This is the inner half of a small gearmotor's housing in a learner's robot car; 100,000 are needed a year. Datum: output axis = z, seam with the lid at z = 0, motor axis = x. The case lies on the minus z side.

- Output journal, 5.5 mm, turns greased in the wall; up to 28 N sideways.
- Fixed idler pin, 2 mm, at x = -11, ending at z = -7.9. The gear on it needs a stop at z = -4.15.
- Gears sweep 7.9 mm round the output axis and 7.3 mm round the pin.
- Motor: 20.1 mm round, 15.1 mm across flats facing z, front at x = -26.5, boss 6.1 mm. It slides in from behind.
- A strap 1.2 mm thick, with a 4 mm window, pulls 3.5 N rearward at x = -33.
- Two M3 mounting screws at x = -20.5, y = ±8.75; mount face at z = -9.4; deck at y = 11.25 on one side of the car, -11.25 on the other.
- The lid offers hexagon holes, 1.9 mm across flats, at (8.2, ±8.1), and 2 mm tapping screws at (-23.5, ±5.4), reaching z = -4.4.
- Tooling must stay simple and cheap.

The seam lies on the motor's axis, so a half shell in ABS can draw straight off its core. The box's walls carry 0.6 degrees of draft from there, and the general wall is 1.3 mm.

The motor's neck is 11.5 mm long, with 0.2 mm of clearance and a lead-in. The strap's hook has a forward lip. A window through the neck below the lip lets the core form its underside, which saves a slide.

One block joins each mounting hole to its tapping-screw pilot, so the clamp load passes straight through. The pilots are 1.7 mm for 2 mm screws. At the nose, round 2 mm pegs press into the lid's hexagon holes; only the flats have to give, which keeps the press light.

The output bore is 5.6 mm. At 28 N its pressure is 28 / (5.5 x 1.3) = 3.9 MPa, low enough for a greased plain bore. A 4.6 mm boss holds the idler pin in a blind seat, and its top is the gear's stop.

The model, in CadQuery:

```python
"""Gearbox case."""

import math
import cadquery as cq

DRAFT = 0.6  # of the mouldings, degrees
BOX_NOSE, BOX_REAR = 11.3, -26.5
BOX_W, BOX_T = 22.5, 18.8
BOX_WALL = 1.3
BOX_NOSE_R, BOX_REAR_R, BOX_EDGE_R = 4.5, 1, 0.7
BOX_FACE = BOX_T / 2
BOX_FLOOR = BOX_FACE - BOX_WALL
MOUNT_X, MOUNT_PITCH, MOUNT_HOLE, MOUNT_BOSS = -20.5, 17.5, 3.1, 5.2
MOUNTS = [(MOUNT_X, side * MOUNT_PITCH / 2) for side in (1, -1)]
CASE_SCREWS = [(-23.5, side * 5.4) for side in (1, -1)]
CASE_SCREW_BOSS = 4.2
CASE_SCREW_PILOT = 1.7
CORNER_CORES, CORNER_CORE_D, CORE_DEPTH = [(-24.3, side * 9) for side in (1, -1)], 1.9, BOX_FLOOR - 1
PEGS = [(8.2, side * 8.1) for side in (1, -1)]  # pressed into the lid, they locate it and keep the nose shut
PEG_D = 2
PEG_H = 3
PEG_POST = 3.8
TAB_L, TAB_W, TAB_T, TAB_HOLE = 5.2, 5, 2.6, 2.8
NECK_END, NECK_D, NECK_T = -38, 22.4, 17.4
HOOK_X, HOOK_L, HOOK_W, HOOK_H = -33, 2.5, 3, 2.4  # the strap pulls on the face at HOOK_X
HOOK_LIP, HOOK_LIP_T = 1.3, 1
JOURNAL_D = 5.5
RUN = 0.2  # clearance of moulded bores
GEAR_RUN = 0.1  # of the greased gear bores and journals: with all of it taken up, the contact ratio stays above 1.15
END_PLAY = 0.15  # between the gears of one stack
PIN_SEAT = 2.05  # the idler pin lies captive between two blind holes
MODULE = 0.5
THIRD_PINION, OUTPUT_TEETH = 12, 32
IDLER_X = -MODULE * (THIRD_PINION + OUTPUT_TEETH) / 2
IDLER_PIN_Z = -7.9
IDLER_BOSS = 4.6
CROWN_Z = -4
MOTOR_D, MOTOR_FLATS = 20.1, 15.1
MOTOR_BOSS_D = 6.1


def lean(height):
    """How far a drafted wall of this height leans."""
    return height * math.tan(math.radians(DRAFT))


def cones(points, z, bottom_r, top_r, height):
    """Upright cones that stand at the points, their feet at z."""
    cone = cq.Solid.makeCone(bottom_r, top_r, height, cq.Vector(0, 0, z))
    return cq.Workplane("XY").pushPoints(points).eachpoint(lambda loc: cone.moved(loc), True)


def flatted(diameter, flats):
    """A circle with two flats."""
    return cq.Sketch().circle(diameter / 2).rect(diameter + 1, flats, mode="i")


def box_outline(inset):
    return (
        cq.Sketch()
        .push([((BOX_NOSE + BOX_REAR) / 2, 0)])
        .rect(BOX_NOSE - BOX_REAR - 2 * inset, BOX_W - 2 * inset)
        .reset()
        .vertices(">X")
        .fillet(BOX_NOSE_R - inset)
        .reset()
        .vertices("<X")
        .fillet(max(BOX_REAR_R - inset, 0.6))
        .reset()
    )


def half_neck(diameter, flats, rear, front):
    """The half of a flatted round that lies above the seam, its ends drafted."""
    drafted = (
        cq.Workplane("XY")
        .moveTo((rear + front) / 2, 0)
        .rect(front - rear, 2 * diameter)
        .extrude(BOX_FACE, taper=DRAFT)
    )
    return (
        cq.Workplane("YZ", origin=(rear, 0, 0))
        .placeSketch(flatted(diameter, flats))
        .extrude(front - rear)
        .intersect(drafted)
    )


def motor_seat():
    """The room in the neck with its lead-in, the notch that centres the motor's boss, and the window under the strap hook's lip."""
    room_d, room_flats = MOTOR_D + RUN, MOTOR_FLATS + RUN
    lead_in = (
        cq.Workplane("YZ", origin=(NECK_END, 0, 0))
        .placeSketch(
            flatted(room_d + 0.8, room_flats + 0.8),
            flatted(room_d - 0.2, room_flats - 0.2).moved(cq.Location(cq.Vector(0, 0, 0.5))),
        )
        .loft()
    )
    notch = (
        cq.Workplane("YZ", origin=(BOX_REAR, 0, 0))
        .circle((MOTOR_BOSS_D + RUN) / 2)
        .extrude(BOX_WALL + 0.15, both=True)
    )
    window = cq.Workplane("XY", origin=(HOOK_X, 0, 0)).box(
        HOOK_LIP + RUN, HOOK_W + RUN, NECK_T / 2 + HOOK_H - HOOK_LIP_T, centered=(False, True, False)
    )
    return (
        half_neck(room_d, room_flats, NECK_END, BOX_REAR + lean(MOTOR_FLATS / 2))
        .union(lead_in)
        .union(notch)
        .union(window)
    )


def screw_block():
    """One block round the mounting hole and the case screw."""
    (mount_x, mount_y), (screw_x, screw_y) = MOUNTS[0], CASE_SCREWS[0]
    front, inner = mount_x + MOUNT_BOSS / 2, screw_y - CASE_SCREW_BOSS / 2
    wall, back = (BOX_W - BOX_WALL) / 2, BOX_REAR + BOX_WALL / 2
    points = [(front, wall), (back, wall), (back, inner), (screw_x + 1, inner), (front, mount_y - 1.2)]
    outline = cq.Wire.makePolygon([cq.Vector(x, y, 0) for x, y in points], close=True)
    outline = outline.fillet2D(2, [v for v in outline.Vertices() if v.X > screw_x and v.Y < mount_y])
    top = outline.offset2D(lean(BOX_FLOOR), "intersection")[0].moved(cq.Location(cq.Vector(0, 0, BOX_FLOOR)))
    return cq.Workplane(obj=cq.Solid.makeLoft([outline, top]))


def half_shell():
    """What case and lid share, from the seam up. Its deep walls carry a pull of 100 N on the wheel to the mounting screws."""
    block = screw_block()
    base, top = NECK_T / 2, NECK_T / 2 + HOOK_H
    hook = (  # strap hook, ramped toward the motor
        cq.Workplane("XZ")
        .polyline([(HOOK_X - HOOK_L, base), (HOOK_X + HOOK_LIP, base), (HOOK_X + HOOK_LIP, top), (HOOK_X - HOOK_L / 3, top)])
        .close()
        .extrude(HOOK_W / 2, both=True)
    )
    tab = (  # nose tab
        cq.Workplane("XY")
        .moveTo(BOX_NOSE + (TAB_L - 0.5) / 2, 0)
        .rect(TAB_L + 0.5, TAB_W)
        .moveTo(BOX_NOSE + TAB_L - TAB_W / 2, 0)
        .circle(TAB_HOLE / 2)
        .extrude(TAB_T / 2)
    )
    return (
        cq.Workplane("XY")
        .placeSketch(box_outline(0))
        .extrude(BOX_FACE, taper=DRAFT)
        .faces(">Z")
        .edges()
        .fillet(BOX_EDGE_R)
        .cut(cq.Workplane("XY").placeSketch(box_outline(BOX_WALL)).extrude(BOX_FLOOR, taper=DRAFT))
        .union(block)
        .union(block.mirror("XZ"))
        .union(cones(PEGS, 0, PEG_POST / 2, PEG_POST / 2 + lean(BOX_FLOOR), BOX_FLOOR))
        .union(half_neck(NECK_D, NECK_T, NECK_END, BOX_REAR + BOX_WALL - 0.1))
        .union(hook)
        .cut(motor_seat())
        .union(tab)
        # the output bore is parallel, the other holes are drafted from the seam
        .cut(cones(MOUNTS, 0, MOUNT_HOLE / 2 + lean(BOX_FACE), MOUNT_HOLE / 2, BOX_FACE))
        .cut(cones(CORNER_CORES, 0, CORNER_CORE_D / 2, CORNER_CORE_D / 2 - lean(CORE_DEPTH), CORE_DEPTH))
        .cut(cq.Workplane("XY").circle((JOURNAL_D + GEAR_RUN) / 2).extrude(BOX_FACE))
    )


case = (
    half_shell()
    .rotate((0, 0, 0), (1, 0, 0), 180)
    .union(cq.Workplane("XY").pushPoints(PEGS).circle(PEG_D / 2).extrude(PEG_H))
    .faces(">Z")
    .edges()
    .chamfer(0.3)
    .union(cones([(IDLER_X, 0)], -BOX_FLOOR, IDLER_BOSS / 2 + 0.1, IDLER_BOSS / 2, BOX_FLOOR + CROWN_Z - END_PLAY))
    .cut(cones(CASE_SCREWS, -CORE_DEPTH, CASE_SCREW_PILOT / 2 - lean(CORE_DEPTH), CASE_SCREW_PILOT / 2, CORE_DEPTH))
    .cut(cq.Workplane("XY", origin=(IDLER_X, 0, IDLER_PIN_Z)).circle(PIN_SEAT / 2).extrude(BOX_FLOOR))
)

result = case
```
